- Two of these carry a router's rotating tool magazine out from the gantry leg.
- Datum: x = 0 on the face of an upright foot plate, z = 0 on the underside of a level mounting plate.
- Foot plate: covers z = -210 to -120.
- Mounting plate: covers x = 140 to 290.
- The two parts stand upright, centred 48 mm either side of the magazine's axis plane.
- Motor: 60 mm square, hanging 180 mm below the mounting plate at x = 235.
- Cutters sweep a ring of 194 to 206 mm radius about x = 235, down to z = -38. Longer cutters may follow.
- Load on the pair: 31 kg at x = 235, with 3 m/s² sideways.
- 120 a year.

The bracket has to pass under the ring of cutters and then rise to the mounting plate. A flat profile does this without a bend, so it is laser-cut from 8 mm S235 and welded at both ends.

The root is 70 mm high on the foot plate. The upper edge stays at z = -130 out to x = 85, which leaves 92 mm below the cutter tips for longer tools. It then climbs to x = 145, and the top edge supports the mounting plate as far as x = 285.

The narrowest neck is 37 mm. Half the weight, 150 N, acts 150 mm beyond it: 22.5 N m over 8 x 37² / 6 gives 12 MPa.

At 8 mm thick, each plate clears the motor by 14 mm.

The part in OpenSCAD (millimetres):

```openscad
// Magazine gusset.

$fn = 96;

LEG_OUT = 915;
TOOL_CHANGE = 510;
SPINDLE_X = 450;
MAGAZINE_R = 200;
MOUNT_T = 10;
MAGAZINE_X = SPINDLE_X + TOOL_CHANGE + MAGAZINE_R;

reach = MAGAZINE_X + 50 - LEG_OUT - MOUNT_T;

rotate([90, 0, 0])
    linear_extrude(height = 8, center = true)
        polygon([
            [0, -200],
            [165, -140],
            [reach, -25],
            [reach, 0],
            [reach - 140, 0],
            [85, -130],
            [0, -130]
        ]);
```
